When an operator lays a lamp housing into its fixture, the belly that hangs out in front of the seats would tip it forward, and this block, one per fixture and 30 a year, carries it there. Measured from the middle of the block's place on the flat fixture plate, the belly's underside rises from 20 mm above the plate at 26 mm to the left to 50 mm at 12 mm to the right, and runs level from there. The plate is 12.7 mm thick with two clearance holes for M6×25 screws from below, 11 mm to each side of that middle; the load is a hand's push of up to 100 N, and the housing must not be scratched.

The block has to follow a slope and be kind to the housing's surface. It is milled from acetal, which doesn't scratch plastic and needs no coating.

Its upper side follows the belly: a slope of 30 mm over 38 mm, about 38°, then a level part 14 mm long. The base is 52 mm long and the block 30 mm thick, so it stands firmly. A hand's 100 N on this section is a small load.

The screws come from below, so no head can touch the housing. An M6×25 reaches 12.3 mm through the plate into threads 14 mm deep. Even under the low end about 10 mm of acetal remains between the drilled hole and the slope.

The outline is one plain profile, milled in two set-ups, with the holes drilled in a jig.

The part in OpenSCAD (millimetres):

```openscad
// Wedge. It is drawn lying on its side: the origin is the middle of its place on the plate, x runs to the right, y up from the plate and z toward the operator.

$fn = 96;

eps = 1;

// M6 thread
THREAD = 6;
PITCH = 1;
TAP_DRILL = 5;
TAP_DEPTH = 14;

WEDGE_T = 30;
SMALL_SCREWS = [-11, 11];

module wedge_section() {
    polygon([[-26, 0], [26, 0], [26, 50], [12, 50], [-26, 20]]);
}

// A blind tapped hole that enters at the origin and runs along +z.
module blind_tap(thread, depth) {
    r = TAP_DRILL / 2;
    pilot_depth = depth + 3 * PITCH;
    rotate_extrude()
        polygon([
            [0, -eps],
            [thread / 2, -eps],
            [thread / 2, depth],
            [r, depth],
            [r, pilot_depth],
            [0, pilot_depth + 0.6 * r]
        ]);
}

module wedge_holes() {
    for (x = SMALL_SCREWS)
        translate([x, 0, 0])
            rotate([-90, 0, 0])
                blind_tap(THREAD, TAP_DEPTH);
}

difference() {
    linear_extrude(WEDGE_T, center = true)
        wedge_section();
    wedge_holes();
}
```
